We need the roof of the hood over a plate store's lift. It closes the hood at the top and steadies it across the open front.

Dimensions in mm from the carousel axis on the deck's top face (x right, y back, z up). The hood's walls are 1.5 mm DC01 steel and end at z 704.5. Their outside runs from (252, -61) to (318, -61), (318, 342), (-257, 342), (-257, 140) and (-229, 140), with 3 mm outside radii at the four bends. Between the first and last point there is no wall, a slanting gap of 521 mm.

Inside, the lift's cable chain rises to z 688. In front, people lift stackers off the carousel and out through the gap; a stacker's top then reaches z 574, and hands need room above it.

The roof bears nothing but wiping with 70% ethanol. It should look like one piece with the walls. Quantity: 150 a year.

The walls give the outline, and the open front gives the one real task: a flat sheet edge 521 mm long with nothing under it would be limp. So the front edge is folded down into a lintel 72 mm high, which stiffens it and links the two jambs.

The lintel ends at z 634. That leaves 60 mm above a lifted stacker for the hand. It is 1 mm shorter than the gap, so it drops between the jambs without fitting. Hands pass close under its lower edge, which the laser alone would leave square and sharp. So the panel's cut edges are broken by 0.2 mm on both faces before it is welded and coated.

The panel is 1.5 mm DC01 steel, laser-cut with a single fold. The same steel as the walls can be welded to them, the seams ground flush and the whole hood powder coated together, so no joint shows.

The sheet lies on top of the walls and ends flush with their outside. Its four outer corners have the walls' 3 mm radius. The underside, at z 704.5, clears the cable chain by 16 mm.

The part in build123d (millimetres):

```python
"""Hood top. Here z = 0 lies 129 mm below the deck's top face, so the brief's z 704.5 is 833.5."""

from math import dist
from build123d import *

LEFT = -257
RIGHT = 318
REAR = 342
SHEET = 1.5  # thickness and inside bend radius
BEND = 2 * SHEET
RELIEF = BEND + 1
PANEL_BREAK = 0.2  # on the cut edges
DECK_FRONT = -61
HOOD_TOP, LINTEL_H = 835, 72
JAMB_LEFT, JAMB_RIGHT = (LEFT + 28, 140), (RIGHT - 66, DECK_FRONT)
Z = Vector(0, 0, 1)


def block(x, y, z, mode=Mode.ADD):
    with Locations((sum(x) / 2, sum(y) / 2, sum(z) / 2)):
        Box(abs(x[1] - x[0]), abs(y[1] - y[0]), abs(z[1] - z[0]), mode=mode)


def folded(plane, points, length, t=SHEET):
    """Sheet that lies left of the points, with bends of inside radius t, extruded from the plane."""
    ways = [(Vector(b) - Vector(a)).normalized() for a, b in zip(points, points[1:])]
    left = [Vector(p) + Z.cross(u + v) * (t / (1 + u.dot(v))) for p, u, v in zip(points, ways[:1] + ways, ways + ways[-1:])]
    with BuildPart() as strip:
        with BuildSketch(plane) as section:
            Polygon(*points, *left[::-1], align=None)
            for a, b, u, v in zip(points[1:], left[1:], ways, ways[1:]):
                for corner, radius in zip((a, b), (2 * t, t) if u.cross(v).Z > 0 else (t, 2 * t)):
                    fillet(section.vertices().sort_by_distance(corner)[0], radius)
        extrude(amount=length, dir=plane.z_dir)
    return strip.part


def deburred(panel):
    """The panel with its cut edges broken on both faces; the short edges through the sheet stay square."""
    with BuildPart() as broken:
        add(panel)
        normals = {}
        for face in broken.faces():
            for edge in face.edges():
                normals.setdefault(edge, []).append(face.normal_at(edge @ 0.5))
        chamfer([edge for edge, n in normals.items() if abs(n[0].dot(n[-1])) < 0.5 and abs(edge.length - SHEET) > 0.001], PANEL_BREAK)
    return broken.part


def hood_plan():
    return [JAMB_RIGHT, (RIGHT, JAMB_RIGHT[1]), (RIGHT, REAR), (LEFT, REAR), (LEFT, JAMB_LEFT[1]), JAMB_LEFT]


along, span = (Vector(JAMB_RIGHT) - Vector(JAMB_LEFT)).normalized(), dist(JAMB_LEFT, JAMB_RIGHT)
lintel = Plane((*JAMB_LEFT, HOOD_TOP), x_dir=Z.cross(along), z_dir=along)
with BuildPart() as top:
    with BuildSketch(Plane.XY.offset(HOOD_TOP - SHEET)) as plan:
        Polygon(*hood_plan(), align=None)
        fillet([v for v in plan.vertices() if v.X < LEFT + 1 or v.X > RIGHT - 1], BEND)
    extrude(amount=SHEET)
    with Locations(lintel.location):
        block((-RELIEF, RELIEF), (-BEND, BEND), (-1, span + 0.5), Mode.SUBTRACT)
    add(folded(lintel.offset(0.2), [(10, 0), (0, 0), (0, -LINTEL_H)], span - 1))

result = deburred(top.part)
```
